- Catches the grease thrown by two spur gears on top of a robot's wrist drive.
- Datum: the large gear's axis, on the flat deck that the pan stands on.
- Large gear: 138 mm over its teeth, 5.3 to 11.3 mm above the deck, up to 500 rpm.
- Pinion: 19 mm over its teeth, at y = −76.5, teeth 5 to 12 mm up. It is already fitted when the pan goes on. Its shaft ends 14 mm up.
- A clamp ring 76 mm across lies on the deck round the axis; its screw heads reach 4 mm up.
- M3 threads in the deck on a 77.5 mm radius at 90, 242 and 298 degrees. The same screws hold a flat lid on the pan.
- 300 a year.

The pan follows two circles, has thin walls and carries almost no load. At 300 a year I print it in PA12 powder, which stands grease and needs no tool.

Its floor is 1.5 mm and its wall 2 mm thick. The wall stays 2.5 mm off the large gear's teeth and 5 mm off the pinion's. At 15.5 mm tall it keeps the lid 1.5 mm above the pinion's shaft.

The floor needs two openings: 77 mm round the clamp ring, and 21 mm so that the pan drops over the fitted pinion. Grease would run out there, so a lip stands round each. The lips end 4 mm above the deck, 1.3 mm below the large gear and 1 mm below the pinion's teeth.

Three lugs outside the wall take the long screws, which clamp lid and pan together.

CAD program (CadQuery, mm):

```python
"""Gear pan."""

from math import cos, radians, sin
import cadquery as cq

MODULE = 1
GEAR_TEETH = 136
PINION_TEETH = 17
GEAR_CENTRES = MODULE * (GEAR_TEETH + PINION_TEETH) / 2
CLAMP_D = 76
PAN_H = 15.5
PAN_WALL = 2
PAN_ROOM = 2.5
PAN_LIP = (1.5, 4)
PAN_SCREW_R = 77.5
PAN_LUG_D = 9
THREADS = {2: (0.4, 2.4, 3.8, 1.5), 2.5: (0.45, 2.9, 4.5, 2), 3: (0.5, 3.4, 5.5, 2.5), 4: (0.7, 4.5, 7, 3), 5: (0.8, 5.5, 8.5, 4), 6: (1, 6.6, 10, 5), 8: (1.25, 9, 13, 6)}


def polar(r, angle):
    return (r * cos(radians(angle)), r * sin(radians(angle)))


PAN_SCREWS = [polar(PAN_SCREW_R, angle) for angle in (90, 242, 298)]

GEAR_R, PINION_R = MODULE * (GEAR_TEETH / 2 + 1), MODULE * (PINION_TEETH / 2 + 1)


def gear_room(wall=0):
    """The room round both gears, grown by a wall."""
    gear = cq.Workplane("XY").circle(GEAR_R + PAN_ROOM + wall).extrude(PAN_H)
    pinion = cq.Workplane("XY").center(0, -GEAR_CENTRES).circle(PINION_R + 2 * PAN_ROOM + wall).extrude(PAN_H)
    return gear.union(pinion)


def gear_case():
    lugs = cq.Workplane("XY").pushPoints(PAN_SCREWS).circle(PAN_LUG_D / 2).extrude(PAN_H)
    holes = cq.Workplane("XY").pushPoints(PAN_SCREWS).circle(THREADS[3][1] / 2).extrude(PAN_H)
    return gear_room(PAN_WALL).union(lugs).cut(holes)


def make_gear_pan():
    """Keeps the grease that the gears throw; a lip stands round each of its two openings."""
    pan = gear_case().cut(gear_room().translate((0, 0, PAN_LIP[0])))
    for at, r in (((0, 0), CLAMP_D / 2 + 0.5), ((0, -GEAR_CENTRES), PINION_R + 1)):
        lip = cq.Workplane("XY").center(*at).circle(r + PAN_LIP[0]).extrude(PAN_LIP[1])
        opening = cq.Workplane("XY").center(*at).circle(r).extrude(PAN_LIP[1])
        pan = pan.union(lip).cut(opening)
    return pan


result = make_gear_pan()
```
